A servo motor's encoder needs a sealed housing behind the rear bracket. Datum: shaft axis and bracket face z = 0; from the rear, x right, y up.

- Bracket: round deck 59.76 across, 5 high, with a 1.5 O-ring; M3 cap heads, 5.5 × 3, at (35.7, 22) and quarter turns.
- M3 threads beyond the bracket at (22, 35.7) and quarter turns.
- Encoder board 56 across; its plug reaches z = 20.9.
- Cable receptacle 9.8 × 7.2, sunk 5, centred at x = −17.9, z = 15.1. Its plug seats at y = 48, on four M1.6 screws at 15.4 × 8.
- Flat lid at the rear on 1 mm foam, to be squeezed to 0.7; four 2.9 × 9.5 tapping screws, and one M3 × 35 through to the thread at (−35.7, 22).
- Room: 80 mm square except at the receptacle; z = 35 with lid and screws.
- IP67, about 100 °C; 50,000 a year.

The tower, screw bosses and sealed room come out of one mould in PBT-GF30, which stays stiff enough at 100 °C. Walls are 2.3 mm with 0.6° of draft. The tower's openings face sideways, so they need one slide.

The mouth is 60 mm, 0.24 over the deck, and starts with a 20° ramp so that the O-ring isn't cut. Four pockets 9.5 deep clear the bracket's screw heads, with their own walls, so they stay outside the sealed room.

Three M3 screws hold ears 6.5 thick, and the cover is cut back behind them for the heads. The fourth lobe, beside the tower, stays full height and takes the long screw.

Five collars, 0.7 high, stop the lid and set the foam's squeeze. Blind cores hollow out the top screw boss and the ear roots, where thick plastic would sink.

The model, in FreeCAD:

```python
"""Encoder cover. Origin on the face that meets the rear bracket."""

import FreeCAD as App
import Part
from FreeCAD import Vector
import math

FRAME = 80
HALF = FRAME / 2
CHANNEL = 26.5                      # from the axis to the walls of the corner channels
EDGE_R, CHANNEL_R = 3.5, 6.5
TIE = (35.7, 22)                    # tie screws; the other three follow at quarter turns
EAR = TIE[::-1]                     # cover screws, likewise
CLEAR = {2.5: 2.9, 3: 3.4, 4: 4.5}  # clearance holes
PLATE_T = 8
NECK_T = 1.5
CORE_DRAFT = 3.5
RAMP_L, RAMP_ANGLE = 1.5, 20        # at the mouth of each bore that an O-ring enters
BODY_L = 73
BRACKET_T = 3.5
DECK_D = 60
MOULD_DRAFT = 0.6
COVER_L, EAR_T = 22.2, 6.5
COVER_WALL, COVER_FLOOR, COVER_MOUTH_L = 2.3, 3, 4.5
RELIEF = (15, 32)                   # corner of the reliefs behind the ears
RELIEF_SLOPE = 31                   # where the slope below a relief meets the channel's floor
TIE_POCKET = (30.5, 16.7, 4.5, 9.5)  # its two walls, corner radius, depth
TOWER_X, TOWER_W, TOWER_TOP, TOWER_L = -17.9, 20, 48, 14.8
TOWER_BEVEL, TOWER_EDGE_R = (2.4, 5.5), 0.8  # along, down
LID_INSET = 0.2
GASKET_GAP = 0.7
LID_STOP_D = 5.2
LID_SCREWS = [TIE, (-6, TIE[0]), (-TIE[0], -TIE[1]), (TIE[1], -TIE[0])]
LONG_SCREW = (-EAR[1], EAR[0])
LID_BOSS_D, LID_PILOT_D, LID_PILOT_L = 8.4, 2.5, 9.5
SIGNAL_SHROUD = (9.8, 7.2)
SIGNAL_FROM_REAR, SIGNAL_PLUG_SCREWS = 6.2, (15.4, 8)
SIGNAL_SUNK, SIGNAL_PLAY, INSERT_L = 5, 0.1, 3
Z_BODY = PLATE_T + NECK_T
Z_BRACKET = Z_BODY + BODY_L
Z_COVER = Z_BRACKET + BRACKET_T
Z_SIGNAL = Z_COVER + EAR_T + TOWER_L - SIGNAL_FROM_REAR


def lean(height, angle=CORE_DRAFT):
    """How far a wall of that height leans by its draft."""
    return abs(height) * math.tan(math.radians(angle))


def quarters(*points):
    """The points, and their copies at each quarter turn."""
    turned = [list(points)]
    for _ in range(3):
        turned.append([(-y, x, *rest) for x, y, *rest in turned[-1]])
    return [p for quarter in turned for p in quarter]


def with_directions(corners):
    """Each corner, with the directions of the sides that enter and leave it."""
    found = []
    for before, corner, after in zip(corners[-1:] + corners[:-1], corners, corners[1:] + corners[:1]):
        point = Vector(corner[0], corner[1], 0)
        a = (point - Vector(before[0], before[1], 0)).normalize()
        b = (Vector(after[0], after[1], 0) - point).normalize()
        found.append((corner, a, b))
    return found


def rounded(corners, z):
    """A wire at z through corners (x, y, radius), listed anticlockwise."""
    bends = []
    for (x, y, radius), a, b in with_directions(corners):
        point = Vector(x, y, z)
        half_turn = a.getAngle(b) / 2
        reach = radius * math.tan(half_turn)
        middle = point + (b - a).normalize() * (radius / math.cos(half_turn) - radius)
        bends.append((point - a * reach, middle, point + b * reach))
    edges = []
    for k, (start, middle, end) in enumerate(bends):
        edges.append(Part.LineSegment(bends[k - 1][2], start).toShape())
        if corners[k][2]:
            edges.append(Part.Arc(start, middle, end).toShape())
    return Part.Wire(edges)


def inset(corners, by):
    """The same outline, moved inward all round."""
    moved = []
    for (x, y, radius), a, b in with_directions(corners):
        shift = Vector(-a.y - b.y, a.x + b.x, 0) * (by / (1 + a.dot(b)))
        moved.append((x + shift.x, y + shift.y, radius and radius - by * math.copysign(1, a.cross(b).z)))
    return moved


def drafted(corners, z, height):
    """An outline at z and its copy at z + height, smaller by a moulding's draft: the two sections of a loft."""
    return [rounded(corners, z), rounded(inset(corners, lean(height, MOULD_DRAFT)), z + height)]


def half_section(points):
    """A face through points (radius, z), to be revolved about z."""
    return Part.Face(Part.makePolygon([Vector(r, 0, z) for r, z in points + points[:1]]))


FRAME_CORNERS = quarters((HALF, CHANNEL, EDGE_R), (CHANNEL, CHANNEL, CHANNEL_R), (CHANNEL, HALF, EDGE_R))
EARS = quarters(EAR)


def ramp(diameter, face, way):
    """Section of the lead-in for an O-ring, from the face into its bore."""
    return [(diameter / 2 + lean(RAMP_L, RAMP_ANGLE), face), (diameter / 2, face + way * RAMP_L)]


def cover_corners(tower=False):
    """Outline of the cover behind its ears: three lobes are cut back for their screws, the fourth stays whole, beside the tower."""
    near, far = RELIEF
    side = TOWER_X - TOWER_W / 2
    cut_back = quarters((HALF, CHANNEL, EDGE_R), (RELIEF_SLOPE, CHANNEL, 5), (RELIEF_SLOPE + CHANNEL - far, far, 2.5), (near, far, 3), (near, HALF, 1.5))
    top = [(side + TOWER_W, HALF, 0), (side + TOWER_W, TOWER_TOP + 1, 0), (side, TOWER_TOP + 1, 0)] if tower else [(side, HALF, EDGE_R)]
    return [*cut_back[:5], *top, (side, CHANNEL, CHANNEL_R), (-HALF, CHANNEL, EDGE_R), *cut_back[10:]]


def lid_outline(z):
    return rounded(inset(cover_corners(), LID_INSET), z)


def room_corners():
    """Outline of the room inside the cover, at the lid: it follows the walls and goes round the screw bosses."""
    boss_r, small = LID_BOSS_D / 2, 1.2
    flat, side = HALF - COVER_WALL, TOWER_X - TOWER_W / 2 + COVER_WALL
    near, far = (size - COVER_WALL for size in RELIEF)
    boss_x, boss_y, top_x = TIE[0] - boss_r, TIE[1] - boss_r, LID_SCREWS[1][0]
    slope = RELIEF_SLOPE + CHANNEL - COVER_WALL * math.sqrt(2)
    lobes = quarters((flat, boss_y, small), (boss_x, boss_y, 4), (boss_x, slope - boss_x, 1), (slope - far, far, 1), (near, far, 5), (near, flat, small))
    under_tower = [(top_x + boss_r, flat, small), (top_x + boss_r, boss_x, 4), (top_x - boss_r, boss_x, 4), (top_x - boss_r, flat, small),
                   (side, flat, small), (side, slope + side, 3), (-boss_x, slope - boss_x, 1), (-boss_x, boss_y, 4), (-flat, boss_y, small)]
    return [*lobes[:6], *under_tower, *lobes[12:]]


def tie_pockets(grow=0.0):
    """The four pockets in the cover's front that clear the bracket screws; grow gives the walls round them."""
    x, y, radius, depth = TIE_POCKET
    x, y, out = x - grow, y - grow, HALF + 0.6
    corners = quarters((x, y, radius + grow), (out, y, 0), (out, CHANNEL + 4, 0), (x, CHANNEL + 4, 0))
    return [Part.makeLoft(drafted(corners[4 * k:4 * k + 4], 0, depth + grow), True, True) for k in range(4)]


def tower_top():
    """The plane that the encoder plug seats on, in the cover's own coordinates."""
    return App.Placement(Vector(TOWER_X, TOWER_TOP, Z_SIGNAL - Z_COVER), App.Rotation(Vector(1, 0, 0), -90))


def tower_trim():
    """What lies above the tower's top face and its bevel."""
    along, down = TOWER_BEVEL
    points = [(TOWER_TOP - down, EAR_T), (TOWER_TOP + 30, EAR_T), (TOWER_TOP + 30, EAR_T + TOWER_L), (TOWER_TOP, EAR_T + TOWER_L),
              (TOWER_TOP, EAR_T + along)]
    x = TOWER_X - TOWER_W / 2 - 1
    outline = Part.makePolygon([Vector(x, y, z) for y, z in points + points[:1]])
    return Part.Face(outline).extrude(Vector(TOWER_W + 2, 0, 0))


def tower_edges(cover):
    """The edges that run up the tower's two sides: along its bevel, and at its back."""
    high = [e for e in cover.Edges if e.CenterOfMass.y > HALF + 2 and abs(e.CenterOfMass.x - TOWER_X) > TOWER_W / 2 - 0.5]
    return [e for e in high if e.BoundBox.YLength > TOWER_BEVEL[1] - 0.5]


def rectangle(w, l, radius):
    """Corners of a centred rectangle."""
    return [(-w / 2, -l / 2, radius), (w / 2, -l / 2, radius), (w / 2, l / 2, radius), (-w / 2, l / 2, radius)]


def tower_holes():
    """Seat of the encoder socket, the way for its wires, and the holes for four inserts."""
    w, l = (size + 2 * SIGNAL_PLAY for size in SIGNAL_SHROUD)
    way_l = HALF - COVER_WALL - 1.5 - TOWER_TOP + SIGNAL_SUNK
    holes = [Part.makeLoft(drafted(rectangle(w, l, 0.7), 0, -SIGNAL_SUNK), True, True),
             Part.makeLoft(drafted(rectangle(w - 1.8, l - 1.8, 0.7), -SIGNAL_SUNK, way_l), True, True)]
    for x, y, _ in rectangle(*SIGNAL_PLUG_SCREWS, 0):
        holes.append(Part.makeCylinder(2.6 / 2, INSERT_L + 1, Vector(x, y, -INSERT_L - 1)))
    return [hole.transformed(tower_top().toMatrix()) for hole in holes]


def cover_hollow():
    """The room for the encoder, less the walls of the screw pockets and the collar round the mouth."""
    room = Part.makeLoft(drafted(room_corners(), COVER_L, COVER_FLOOR - COVER_L), True, True)
    collar = Part.makeCone(DECK_D / 2 + COVER_WALL, DECK_D / 2 + COVER_WALL - lean(COVER_MOUTH_L), COVER_MOUTH_L)
    return room.cut([*tie_pockets(COVER_WALL), collar])


def cover_cores():
    """Blind cores from the front, where the cover would be solid: the top screw boss and the roots of the ears."""
    ears = [p for k, p in enumerate(quarters((RELIEF[0] + 1, EAR[1] - 0.5))) if k != 1]
    cores = [Part.makeCone(2.3, 2.1, COVER_L - LID_PILOT_L - COVER_WALL, Vector(*LID_SCREWS[1], 0))]
    cores += [Part.makeCone(1.55, 1.5, EAR_T - COVER_WALL, Vector(x, y, 0)) for x, y in ears]
    return cores


mouth = DECK_D / 2
cover = Part.makeLoft(drafted(FRAME_CORNERS, EAR_T, -EAR_T), True, True)
behind_ears = Part.makeLoft(drafted(cover_corners(tower=True), EAR_T, TOWER_L), True, True)
rim = Part.Face(lid_outline(EAR_T + TOWER_L)).extrude(Vector(0, 0, COVER_L - EAR_T - TOWER_L))
cover = cover.fuse([behind_ears, rim]).removeSplitter()
cover = cover.cut(tower_trim())
cover = cover.makeFillet(TOWER_EDGE_R, tower_edges(cover))
cover = cover.cut(tie_pockets())
cover = cover.cut(cover_hollow())
cover = cover.cut(tower_holes())
bore = half_section([(0, 0), *ramp(DECK_D, 0, 1), (mouth, COVER_MOUTH_L), (0, COVER_MOUTH_L)])
cover = cover.cut(bore.revolve(Vector(0, 0, 0), Vector(0, 0, 1), 360))
ear_r = CLEAR[3] / 2 + 0.07
cover = cover.cut([Part.makeCone(ear_r, ear_r - lean(EAR_T, MOULD_DRAFT), EAR_T, Vector(*ear, 0))
                   for ear in EARS if ear != LONG_SCREW])
# the lid is screwed down on five collars, which set the gasket's squeeze
cover = cover.fuse([Part.makeCylinder(LID_STOP_D / 2, GASKET_GAP, Vector(x, y, COVER_L))
                    for x, y in [*LID_SCREWS, LONG_SCREW]]).removeSplitter()
cover = cover.cut(Part.makeCone(CLEAR[3] / 2, CLEAR[3] / 2 + 0.22, COVER_L + GASKET_GAP, Vector(*LONG_SCREW, 0)))
cover = cover.cut([Part.makeCone(LID_PILOT_D / 2 - lean(LID_PILOT_L, MOULD_DRAFT), LID_PILOT_D / 2, LID_PILOT_L,
                                 Vector(x, y, COVER_L + GASKET_GAP - LID_PILOT_L))
                   for x, y in LID_SCREWS])
cover = cover.cut(cover_cores())

result = cover
Part.show(result)
```
